One half of a duct that leads 40 mm balls from a hopper, round a feed rotor and up a column. The other half carries the motor. Millimetres: x from the column's axis, z from the floor, y outwards from the seam.
- Ball path: down at x 182 to z 205, round (128, 205) at radius 54, along z 151 to x 60, then a 60 radius bend up to x 0.
- Rotor 130 x 8; its 12 x 21 x 5 bearing lies at y 6 to 11.
- Grip a 45 tube from z 258 at x 0, and a 50 tube from z 282 at x 182.
- The mast, a 57 x 1.5 tube round the 45 one, stands on a ledge of both halves at z 274.
- Upright stirrer shaft at x 128, y 18, in an 8 mm bush; its flange seats at z 233.6 and takes the upward thrust of the bevel pinion below.
- M5 x 0.5 sensors, each with one lock nut, at (88, 237) and (182, 205).
- A spring leaf forms the outer wall from (204, 169) to (206.5, 279).
- Balls are pushed with up to 56 N.
- A ball stuck at the path's foot must come out with this half in place.
- 2,000 a year.

Clear polycarbonate takes knocks from balls and shows where one is stuck. At this volume a mould pays, and it forms most of the seats in one piece.

The bore is 43 mm, 1.5 mm clear all round the ball, with 2.5 mm walls and a flange of the same thickness along the seam. An opening in the wall at the foot of the path takes a separate hatch. Another opening, with a pad and a ledge, takes the spring leaf.

The bearing's boss opens towards the rotor, so its 21.1 mm seat is moulded from the inside and a floor stops the bearing at y 11. The upright shaft's bush sits in a 3 mm lug between two ribs.

At both tube sockets the seam is cut back by 0.5 mm, so the screws beside them squeeze the tubes before the halves touch. The sensors get bosses, drilled and tapped M5 x 0.5 after moulding; a nut on each locks it.

The model, in FreeCAD:

```python
"""Near channel. Here y is the height above the floor (the brief's z), and z points outwards from the seam (the brief's y)."""

import FreeCAD as App
import Part
from FreeCAD import Vector
from math import cos, radians, sin, sqrt, tan

DRAFT = 1
PIN_DRAFT = 0.6
SHUT_DRAFT = 3
WALL = 2.5
THIN_WALL = 2
ROOT_R = 1  # at the foot of a moulded boss or collar; walls meet with a radius of half their thickness
CLEAR = {2.2: 2.5, 2.9: 3.2, 3: 3.4, 3.5: 3.9, 3.9: 4.3, 4: 4.5, 5: 5.5, 6: 6.6}  # clearance hole of each screw
PILOT = {2.2: 1.7, 2.9: 2.3, 3.5: 2.8, 3.9: 3}  # core hole of each tapping screw
LUG_W = 5.6  # a moulded lug that takes a 2.9 tapping screw
CAB_TOP = 299
NECK_X = 182
LOWER_TUBE = 57
TUBE_WALL = 1.5
LINER = 45
LINER_Z0 = 258
SOCKET_FLOOR = 274
ROTOR_X = 128
ROTOR_Z = 205
ROTOR_D = 130
FEED_R, ELBOW_R, DUCT_BORE, DUCT_TOP, DUCT_X1, NECK_FLOOR = NECK_X - ROTOR_X, 60, 43, 296.5, 222, 282
CHAMBER = 5
SOCKET_SLIT = 0.5
FEED_BEARING, FEED_BEARING_Z, FEED_SEAT = (12, 21, 5), 6, 21.1
DUCT_SCREWS = [(-27, 160), (36, 240), (188, 145), (NECK_X - 32, 288)]
TUBE_SCREWS = [(-30, 266), (30, 266), (NECK_X + 32, 288)]
HATCH = [(-50, 101), (188, 101), (142, 181), (38, 189)]
DUCT_PEGS = [(40, 215), (146, 277), (52, 181.5), (135, 121.5)]  # two for the near channel, two for the hatch
INLET_PAD_R, INLET_PAD_ANGLE, INLET_PAD, INLET_WINDOW = 83.5, -30, 10, (189, 196)
INLET_LEAF_W = 20
INLET_LEAF_L = 110
INLET_KNEE = 7
INLET_BEND = 28.6
INDEX_AT, COUNT_AT = (88, 237), (NECK_X, ROTOR_Z)  # the ball sensor looks into the pocket that is being filled
SENSOR_D = 5  # M5 x 0.5; the tapped holes are drawn plain
SENSOR_BOSS = 8
SENSOR_SEATS = [(INDEX_AT, CHAMBER), (COUNT_AT, DUCT_BORE / 2)]  # place, and the height of the wall's inside there
STIR_Y = -18
STIR_D = 6
NECK_TUBE = 50
NECK_WALL = 2
PEG_D = 3
BUSH_FLANGE = 1
BUSH_L = 4


def rounded(corners, z=0, inset=0):
    """A closed outline at height z, anticlockwise through (x, y) or (x, y, radius), with its sides moved in by inset."""
    points = [Vector(c[0], c[1], z) for c in corners]
    bends = []
    for i, c in enumerate(corners):
        before = (points[i] - points[i - 1]).normalize()
        after = (points[(i + 1) % len(points)] - points[i]).normalize()
        opening = 1 + before.dot(after)
        turn = before.x * after.y - before.y * after.x
        corner = points[i] + Vector(-before.y - after.y, before.x + after.x, 0) * (inset / opening)
        if c[2:] and c[2]:
            r = c[2] - inset if turn > 0 else c[2] + inset
            reach = r * abs(turn) / opening
            middle = corner + (after - before).normalize() * (r / sqrt(opening / 2) - r)
            bends.append((corner - before * reach, middle, corner + after * reach))
        else:
            bends.append((corner,))
    edges = []
    for i, bend in enumerate(bends):
        edges.append(Part.LineSegment(bends[i - 1][-1], bend[0]).toShape())
        if len(bend) == 3:
            edges.append(Part.Arc(*bend).toShape())
    return Part.Wire(edges)


def oblong(x0, x1, y0, y1, r=0):
    return [(x0, y0, r), (x1, y0, r), (x1, y1, r), (x0, y1, r)]


def drafted(corners, z0, z1, slope=DRAFT):
    """The outline at z0, extruded to z1 with its sides leaning in by slope."""
    inset = (z1 - z0) * tan(radians(slope))
    return Part.makeLoft([rounded(corners, z0), rounded(corners, z1, inset)], True, True)


def level(part, z):
    """The largest flat face at height z."""
    flat = [f for f in part.Faces if isinstance(f.Surface, Part.Plane) and abs(f.CenterOfMass.z - z) < 0.01]
    return max(flat, key=lambda f: f.Area)


def roots(part, z):
    """The edges where bosses rise from the flat face at height z."""
    face = level(part, z)
    outer = face.OuterWire
    return [edge for wire in face.Wires if not wire.isSame(outer) for edge in wire.Edges]


def inside_corners(solid):
    """The edges where two faces meet in a notch."""
    def notch(edge):
        middle = edge.valueAt(edge.getParameterByLength(edge.Length / 2))
        normals = [f.normalAt(*f.Surface.parameter(middle)) for f in solid.ancestorsOfType(edge, Part.Face)]
        across = normals[0] - normals[-1]
        return across.Length > 0.5 and solid.isInside(middle + across * 0.05, 1e-6, False)
    return [edge for edge in solid.Edges if notch(edge)]


def turned(profile):
    """A solid of revolution about z through (diameter, z)."""
    points = [Vector(d / 2, 0, z) for d, z in profile]
    return Part.Face(Part.makePolygon(points + points[:1])).revolve(Vector(0, 0, 0), Vector(0, 0, 1), 360)


def peg(d, z0, z1, slope=PIN_DRAFT):
    """A boss or core pin of diameter d at z0 that tapers towards z1."""
    return turned([(0, z0), (d, z0), (d - 2 * abs(z1 - z0) * tan(radians(slope)), z1), (0, z1)])


def boss(d, z0, z1, floor=0.5):
    """A peg that rises with a rounded root from a face at z0; its foot reaches that far into the floor."""
    foot, sunk, tip = d / 2 + ROOT_R + 0.1, z0 - floor, d / 2 - (z1 - z0) * tan(radians(PIN_DRAFT))
    outline = rounded([(0, sunk), (foot, sunk), (foot, z0), (d / 2, z0, ROOT_R), (tip, z1), (0, z1)])
    outline.rotate(Vector(0, 0, 0), Vector(1, 0, 0), 90)
    return Part.Face(outline).revolve(Vector(0, 0, 0), Vector(0, 0, 1), 360)


def rod(d, z0, z1):
    return peg(d, z0, z1, 0)


def blind_hole(d, depth):
    """What a drill leaves under z = 0: full size to that depth, then its point."""
    return turned([(0, 0), (d, 0), (d, -depth), (0, -depth - 0.3 * d)])


def placed(shape, placement):
    return shape.transformed(placement.toMatrix())


def facing(at, way):
    """The place of a screw, pin or hole whose z axis points that way."""
    return App.Placement(at, App.Rotation(Vector(0, 0, 1), way))


def polar(r, angle):
    return Vector(r * cos(radians(angle)), r * sin(radians(angle)), 0)


def upright(x):
    return App.Placement(Vector(x, 0, 0), App.Rotation(Vector(0, 0, -1), Vector(-1, 0, 0), Vector(0, 1, 0), "ZXY"))


def duct(d):
    """The ball's way from the hopper neck round the rotor and up into the tube."""
    low, top = ROTOR_Z - FEED_R, LINER_Z0 - 6
    neck, feed0, feed1 = Vector(NECK_X, top, 0), Vector(NECK_X, ROTOR_Z, 0), Vector(ROTOR_X, low, 0)
    elbow0, elbow1, tube = Vector(ELBOW_R, low, 0), Vector(0, low + ELBOW_R, 0), Vector(0, top, 0)
    way = Part.Wire([
        Part.LineSegment(neck, feed0).toShape(),
        Part.Arc(feed0, Vector(ROTOR_X, ROTOR_Z, 0) + polar(FEED_R, -45), feed1).toShape(),
        Part.LineSegment(feed1, elbow0).toShape(),
        Part.Arc(elbow0, Vector(ELBOW_R, low + ELBOW_R, 0) + polar(ELBOW_R, -135), elbow1).toShape(),
        Part.LineSegment(elbow1, tube).toShape(),
    ])
    section = placed(Part.Wire([Part.makeCircle(d / 2, Vector(0, 0, top))]), upright(NECK_X))
    return way.makePipeShell([section], True, False)


def on_pad(along):
    """A point on the face that the inlet leaf is screwed to."""
    return Vector(ROTOR_X, ROTOR_Z, 0) + polar(INLET_PAD_R, INLET_PAD_ANGLE) + polar(along, INLET_PAD_ANGLE + 90)


def on_leaf(along, clear=0):
    """A point on the inlet leaf's inner face, from its knee."""
    return on_pad(INLET_KNEE) + polar(along, INLET_PAD_ANGLE + 90 + INLET_BEND) - Vector(clear, 0, 0)


def inlet_window():
    """The opening in the duct's outer wall that the inlet leaf closes, with the pad for its foot and the ledge for its tip."""
    (x, low), far, flat = INLET_WINDOW, DUCT_X1 + 10, lambda p: (p.x, p.y)
    foot, ledge, tip = on_pad(-INLET_PAD), on_leaf(INLET_LEAF_L - 2), on_leaf(INLET_LEAF_L + 0.5)
    outline = [(x, low, 2), flat(on_leaf(low - on_leaf(0).y, 0.3)), (*flat(on_pad(INLET_KNEE - 0.6)), 3), flat(foot),
               (far, foot.y - INLET_PAD), (far, tip.y), flat(tip), flat(ledge), (x, ledge.y, 2)]
    return [drafted(outline, 0, DUCT_BORE, -PIN_DRAFT),
            drafted(oblong(x - 0.1, far + 1, low - 0.1, ledge.y + 0.1, 2), 0, DUCT_BORE, -SHUT_DRAFT)]


INLET_SCREW_Z, INLET_SCREW_DEPTH = INLET_LEAF_W / 4, 6.5


def channel_half():
    start, skin, top = LINER_Z0 - 6, DUCT_BORE + 2 * WALL, DUCT_TOP - 2
    rotor = Vector(ROTOR_X, ROTOR_Z, 0)
    # the liner's socket, and the ledge that the mast stands on
    socket = turned([(0, start), (skin, start), (skin + 2, LINER_Z0), (skin + 2, SOCKET_FLOOR - 3), (LOWER_TUBE + 1, SOCKET_FLOOR - 2.5), (LOWER_TUBE + 1, SOCKET_FLOOR - 0.2),
                     (LOWER_TUBE - 2 * TUBE_WALL, SOCKET_FLOOR), (LINER, SOCKET_FLOOR + 0.5), (0, SOCKET_FLOOR + 0.5)])
    neck = turned([(0, start), (skin, start), (skin + 2, NECK_FLOOR - 6), (NECK_TUBE + 2 * WALL, NECK_FLOOR - 2), (NECK_TUBE + 2 * WALL, DUCT_TOP), (0, DUCT_TOP)])
    chamber = peg(ROTOR_D + 3 + 2 * WALL, 0, CHAMBER + WALL, 3).translated(rotor)
    flange = Part.Face(rounded([(-36, 152, 6), (6, 117, 12), (178, 117, 30), (DUCT_X1, 185), (DUCT_X1, top, 4), (142, top, 4), (120, 250), (44, 250, 4),
                                (36, SOCKET_FLOOR - 2, 4), (-36, SOCKET_FLOOR - 2, 4)])).extrude(Vector(0, 0, WALL))
    half = duct(skin)
    for shape in (placed(socket, upright(0)), placed(neck, upright(NECK_X)), chamber, flange):
        half = half.fuse(shape)
    half = half.common(Part.makeBox(400, 400, 100, Vector(-100, 0, 0))).removeSplitter().Solids[0]
    half = half.makeFillet(WALL / 2, inside_corners(half))

    pad = drafted(oblong(-INLET_PAD - 1, 1, -LUG_W / 2, LUG_W / 2), 0, INLET_LEAF_W / 2 - 1)
    half = half.fuse(placed(pad, App.Placement(on_pad(0), App.Rotation(Vector(0, 0, 1), INLET_PAD_ANGLE))))
    above = Part.makeBox(400, 30, 100, Vector(-100, 0, -50))
    half = half.cut(placed(above, App.Placement(Vector(0, DUCT_TOP, 0), App.Rotation(Vector(1, 0, 0), 3))))

    socket_bore = turned([(0, start), (DUCT_BORE, start), (DUCT_BORE, LINER_Z0 - 0.2), (LINER, LINER_Z0), (LINER, SOCKET_FLOOR - 0.5), (LINER + 2, SOCKET_FLOOR + 1), (0, SOCKET_FLOOR + 1)])
    neck_bore = turned([(0, start), (DUCT_BORE, start), (NECK_TUBE - 2 * NECK_WALL, NECK_FLOOR - 0.3), (NECK_TUBE, NECK_FLOOR), (NECK_TUBE, DUCT_TOP - 2), (NECK_TUBE + 1.6, DUCT_TOP), (0, DUCT_TOP)])
    r, depth = (ROTOR_D + 3) / 2, CHAMBER + 1
    hollow = Part.makeCone(r, r - depth * tan(radians(3)), depth, Vector(ROTOR_X, ROTOR_Z, -1))
    hollow = hollow.makeFillet(WALL / 2, [e for e in hollow.Edges if e.CenterOfMass.z > CHAMBER - 0.01])
    for tool in [duct(DUCT_BORE), placed(socket_bore, upright(0)), placed(neck_bore, upright(NECK_X)), hollow] + inlet_window():
        half = half.cut(tool)
    return half.removeSplitter()


def feed_bearing_boss():
    """Seat of a 6801 bearing that opens towards the rotor."""
    od, floor = FEED_SEAT, FEED_BEARING_Z + FEED_BEARING[2]
    return turned([(od, CHAMBER), (od + 4.6, CHAMBER), (od + 5, CHAMBER + WALL), (od + 4.6, floor + THIN_WALL), (od - 3, floor + THIN_WALL), (od - 3, floor), (od, floor)])


def socket_slits():
    """The gaps that let the screws draw the sockets tight on the liner and the neck tube."""
    return [drafted(oblong(x - 50, x + 50, floor - 8, CAB_TOP), 0, SOCKET_SLIT, 5) for x, floor in ((0, LINER_Z0), (NECK_X, NECK_FLOOR))]


def hatch_opening():
    return drafted(HATCH, 0, DUCT_BORE, -SHUT_DRAFT)


BEVEL_HUB = (18.5, 27.5)
STIR_BUSH_Z = ROTOR_Z + BEVEL_HUB[1] + 0.1 + BUSH_FLANGE  # flange down, against the pinion's thrust
STIR_LUG_T, STIR_LUG_W, STIR_LUG_H = BUSH_L - BUSH_FLANGE, 20, 14
drilled = True

# carries the stirrer's bush above the bevel pinion, between two ribs
side, rib = STIR_LUG_W / 2, STIR_LUG_W / 2 - WALL
lug = [(-side, -0.05, 1), (side, -0.05, 1), (side, STIR_LUG_H, 1), (rib, STIR_LUG_H), (rib, STIR_LUG_T + 0.05, 0.5),
       (-rib, STIR_LUG_T + 0.05, 0.5), (-rib, STIR_LUG_H), (-side, STIR_LUG_H, 1)]

half = channel_half()
half = half.cut(hatch_opening())
rotor = Vector(ROTOR_X, ROTOR_Z, 0)
half = half.cut(rod(FEED_SEAT, 0, CHAMBER + WALL).translated(rotor))
half = half.fuse(feed_bearing_boss().translated(rotor))
half = half.cut(peg(FEED_SEAT + 1.2, CHAMBER, CHAMBER + 1, 45).translated(rotor))
for at, z in SENSOR_SEATS:
    half = half.fuse(peg(9, z + 0.5, z + SENSOR_BOSS).translated(Vector(*at, 0)))
half = half.removeSplitter()
half = half.makeFillet(ROOT_R, roots(half, CHAMBER + WALL))
half = half.fuse(drafted(lug, CHAMBER + WALL, 8 - STIR_Y, PIN_DRAFT).translated(Vector(ROTOR_X, STIR_BUSH_Z, 0)))
for places, d in ((DUCT_SCREWS, 4), (TUBE_SCREWS, 3.5)):
    for at in places:
        half = half.fuse(boss(8.6, WALL, 3 * WALL).translated(Vector(*at, 0)))
        half = half.cut(peg(CLEAR[d] + 0.2, 0, 3 * WALL).translated(Vector(*at, 0)))
for at in DUCT_PEGS[:2]:
    half = half.cut(rod(PEG_D + 0.1, 0, WALL).translated(Vector(*at, 0)))
for slit in socket_slits():
    half = half.cut(slit)
for at, z in SENSOR_SEATS:
    hole = rod(SENSOR_D, z + SENSOR_BOSS, z - 1) if drilled else peg(4.2, z + SENSOR_BOSS, z + 1.5)
    half = half.cut(hole.translated(Vector(*at, 0)))
if drilled:
    half = half.cut(placed(rod(STIR_D + 2, -1, STIR_LUG_T + 1), facing(Vector(ROTOR_X, STIR_BUSH_Z, -STIR_Y), Vector(0, 1, 0))))
    half = half.cut(placed(blind_hole(PILOT[2.9], INLET_SCREW_DEPTH), facing(on_pad(0) + Vector(0, 0, INLET_SCREW_Z), polar(1, INLET_PAD_ANGLE))))

result = half.removeSplitter()
Part.show(result)
```
